At 3,500 rpm this rotor carries three swinging razor blades under a lawn mower, through wet grass, twigs and the odd stone. Heights are from the face of the metal hub above it. That hub is 30 mm across, with a spigot of 12 mm that reaches down 2.5 mm and three M4 threads on a 9.5 mm radius; a steel plate, 33 mm across, clamps from below, its upper face 3 mm down.

The blades pivot 57 mm from the axis, 120° apart, 11 mm below the hub's face, on M4 screws with a 1 mm shoulder. Their brass threads are 8 mm long with a 6.3 mm knurl, under a head 8 mm across and 1 mm high. Each blade weighs 2.4 g and pulls outward with 21 N. The motor gives 0.3 N m at peak. A guard lies 11 mm above the hub's face. Make 30,000 a year.

Stones decide the material: glass-filled nylon takes blows and holds melted-in inserts. Its own spin hardly loads it; at the 65 mm rim, density times speed squared is 1,360 x 23.8² = 0.8 MPa.

The disc is 130 mm across, so it covers the pivots and leaves the cutting ends outside. It is about 3 mm thick and slopes down from the hub as a shallow cone, which brings it toward the blades and is stiffer than a flat plate. A rim 5 mm high stiffens the edge.

Each pivot has a raised seat 10 mm below the hub's face. The brass insert must end flush with it, since the screw's shoulder, 5.5 mm across, lands on the brass and so leaves the blade free. The seats are hollowed on both sides of a post, to save plastic. About 5 mm still stays solid between each insert's hole and the disc's edge, and 5.5 mm in the ring round the steel plate; cooling time grows with thickness squared, so these spots take about three times as long as the 3 mm wall, and set the moulding cycle. The inserts sit in 5.6 mm holes with about 3 mm of wall, and go in from above, so their heads take the screws' pull. The bore is 12.1 mm, and centres the disc on the spigot.

CAD program (build123d, mm):

```python
"""Cutting disc. Here z is the height over the lawn at the highest setting; the hub's face lies at z = 73."""

import math
from build123d import *

DRAFT = 1.0
LEAST_DRAFT = 0.6
CUT_HEIGHT = 62


def polar(r, angle, x=0.0, y=0.0):
    return x + r * math.cos(math.radians(angle)), y + r * math.sin(math.radians(angle))


BLADE_COUNT = 3
BLADE_R = 57
BLADE_START = -97
SHOULDER_H = 1
DISC_R = 65
DISC_SEAT_Z = CUT_HEIGHT + SHOULDER_H
INSERT_D = 6.3
INSERT_HOLE_D = 5.6
INSERT_L = 8
DISC_UNDERSIDE = [(6.05, 70), (17, 70), (17.2, 67.5), (19.5, 67.5), (25, 70.5), (46, 67), (62, 67), (62.3, 65), (DISC_R, 65)]
PLATE_SCREW_R = 9.5
PLATE_START = -37
PLATE_HOLE_D = 4.5
DISC_HUB_D = 30
DISC_HUB_Z = 73
SIDE = Plane(origin=(0, 0, 0), x_dir=(1, 0, 0), z_dir=(0, -1, 0))  # outlines in x and z


def slope(angle):
    return math.tan(math.radians(angle))


def contour(points, grow=0.0, z=0.0, least=0.0):
    """A closed outline through (x, y, corner radius), moved outward by grow; every corner has the least radius or more."""
    corners = [Vector(p[0], p[1], z) for p in points]
    ways = [(b - a).normalized() for a, b in zip(corners, corners[1:] + corners[:1])]
    hand = math.copysign(1, sum(a.cross(b).Z for a, b in zip(corners, corners[1:] + corners[:1])))
    ends, edges = [], []
    for point, corner, before, after in zip(points, corners, ways[-1:] + ways, ways):
        turn = math.atan2(before.cross(after).Z, before.dot(after))
        mean = before + after
        tip = corner + Vector(mean.Y, -mean.X).normalized() * (hand * grow / math.cos(turn / 2))
        r = max(point[2] + grow * hand * math.copysign(1, turn), 0.3, least) if len(point) > 2 and point[2] else least
        if not r:
            ends.append((tip, None, tip))
            continue
        leg = r * abs(math.tan(turn / 2))
        ends.append((tip - before * leg, tip + (after - before).normalized() * (r / math.cos(turn / 2) - r), tip + after * leg))
    for (start, middle, end), following in zip(ends, ends[1:] + ends[:1]):
        edges += [Edge.make_three_point_arc(start, middle, end)] if middle is not None else []
        edges.append(Edge.make_line(end, following[0]))
    return Wire(edges)


def prism(points, z0, z1, grow=0.0, draft=DRAFT, on=Plane.XY, least=0.0):
    """The outline at z0, drawn to z1 and narrowing by the draft on its way."""
    if not draft:
        return Solid.extrude(on * Face(contour(points, grow, z0, least)), on.z_dir * (z1 - z0))
    return Solid.make_loft([on * contour(points, grow, z0, least), on * contour(points, grow - abs(z1 - z0) * slope(draft), z1, least)], ruled=True)


def peg(x, y, z0, z1, d, draft=LEAST_DRAFT, on=Plane.XY):
    """A round boss or core pin of diameter d at z0, narrowing toward z1."""
    base = Plane(on.from_local_coords((x, y, z0)), on.x_dir, on.z_dir * math.copysign(1, z1 - z0))
    return Solid.make_cone(d / 2, d / 2 - abs(z1 - z0) * slope(draft), abs(z1 - z0), base) if draft else Solid.make_cylinder(d / 2, abs(z1 - z0), base)


def pin(x, y, z0, z1, d, on=Plane.XY):
    return peg(x, y, z0, z1, d, 0, on)


def turned(profile, x=0.0, y=0.0, start=0.0, angle=360.0):
    """A section of (radius, z, corner radius), turned about an upright axis."""
    return Solid.revolve(SIDE * Face(contour(profile)), angle, Axis.Z).rotate(Axis.Z, start).translate((x, y, 0))


def around(shape, angles, x=0.0, y=0.0):
    return [shape.rotate(Axis.Z, angle).translate((x, y, 0)) for angle in angles]


def evenly(count, start=0.0):
    return [start + 360 * k / count for k in range(count)]


def one(shapes):
    """What a boolean left, as one shape."""
    solids = shapes.solids()
    return solids[0] if len(solids) == 1 else Compound(solids)


def common(first, *others):
    for other in others:
        first = one(first.intersect(other))
    return first


def less(first, *others):
    return one(first.cut(*others))


def plate_screws():
    return [polar(PLATE_SCREW_R, a) for a in evenly(3, PLATE_START)]


def blade_pivots():
    return [polar(BLADE_R, a) for a in evenly(BLADE_COUNT, BLADE_START)]


top = [(DISC_R - 0.2, 70), (46.3, 70), (25, DISC_HUB_Z + 0.5), (DISC_HUB_D / 2 + 1, DISC_HUB_Z + 0.5), (DISC_HUB_D / 2 + 0.5, DISC_HUB_Z), (DISC_UNDERSIDE[0][0], DISC_HUB_Z)]
seat = [(BLADE_R - 8, -17, 4), (BLADE_R + 1.5, -25, 3), (BLADE_R + 9, 0, 50), (BLADE_R + 1.5, 25, 3), (BLADE_R - 8, 17, 4)]
pocket = less(prism(seat, DISC_SEAT_Z - 1, 67, -2.2, 3), peg(BLADE_R, 0, 68, DISC_SEAT_Z - 2, INSERT_D + 5.7, 3))
with BuildPart() as disc:
    add(turned(DISC_UNDERSIDE + top))
    add(around(less(common(prism(seat, 68, DISC_SEAT_Z, draft=3), pin(0, 0, 60, 70, 2 * DISC_R - 1)), pocket), evenly(BLADE_COUNT, BLADE_START)))
    add([peg(x, y, 69, DISC_SEAT_Z + INSERT_L, INSERT_D + 5.5, 3) for x, y in blade_pivots()])
    add([pin(x, y, 60, 80, INSERT_HOLE_D) for x, y in blade_pivots()] + [pin(x, y, 60, 80, PLATE_HOLE_D) for x, y in plate_screws()], mode=Mode.SUBTRACT)

result = disc.part
```
